Design the end plate that holds a helical gear on a pump's crankshaft. The gear's bore is 78 mm with a 1 mm chamfer, and the shaft ends 6 mm inside the gear's end face. The shaft's end has two M10 threads, 20 mm either side of its axis. The plate must press on the gear, never on the shaft, and clamp it against a bearing further in. The gearbox's wall is 15.5 mm outside the gear's end face, and the 6.4 mm high screw heads must turn clear of it. Gear thrust reaches 5.3 kN, and tightening the screws loads the plate far more. It runs in oil; 400 are made a year.

The screws pull near the middle while the gear holds the plate at its rim, so it tends to dish. It needs thickness, and outside there is little: 15.5 mm less the 6.4 mm heads leaves 9.1 mm.

So the plate is 7 mm thick outside and gains 5 mm inwards, as a spigot in the gear's bore. Where it bends it is 12 mm thick, and the stress there falls by about (12 / 7)2, or 2.9 times, against a flat 7 mm plate. The spigot is 77.6 mm across, so it also centres the plate, and it stops 1 mm short of the shaft. The heads clear the wall by 2.1 mm.

The rim is 95 mm across and overlaps the gear's face. The part is turned from C45 and drilled with two 11 mm holes.

The part in CadQuery (millimetres):

```python
"""Gear retainer."""

import cadquery as cq

M6 = (6, 1, 5)
M10 = (10, 1.5, 8.5)
M16 = (16, 2, 14)
CLEARANCE = {M6: 6.6, M10: 11, M16: 17.5}
GEAR_BORE = 78
RETAINER_D, RETAINER_T, RETAINER_SCREWS = 95, 7, [(0, -20), (0, 20)]
RETAINER_SPIGOT_D, RETAINER_SPIGOT_L = GEAR_BORE - 0.4, 5  # stiffens the retainer and centres it in the gear, clear of the crank's end

retainer = (
    cq.Workplane("XY")
    .circle(RETAINER_D / 2)
    .extrude(RETAINER_T)
    .faces(">Z").edges().chamfer(1)
    .faces("<Z").edges().chamfer(0.5)
    .faces("<Z").workplane()
    .circle(RETAINER_SPIGOT_D / 2)
    .extrude(RETAINER_SPIGOT_L)
    .faces("<Z").edges().chamfer(0.5)
    .faces(">Z").workplane()
    .pushPoints(RETAINER_SCREWS)
    .hole(CLEARANCE[M10])
)

result = retainer
```
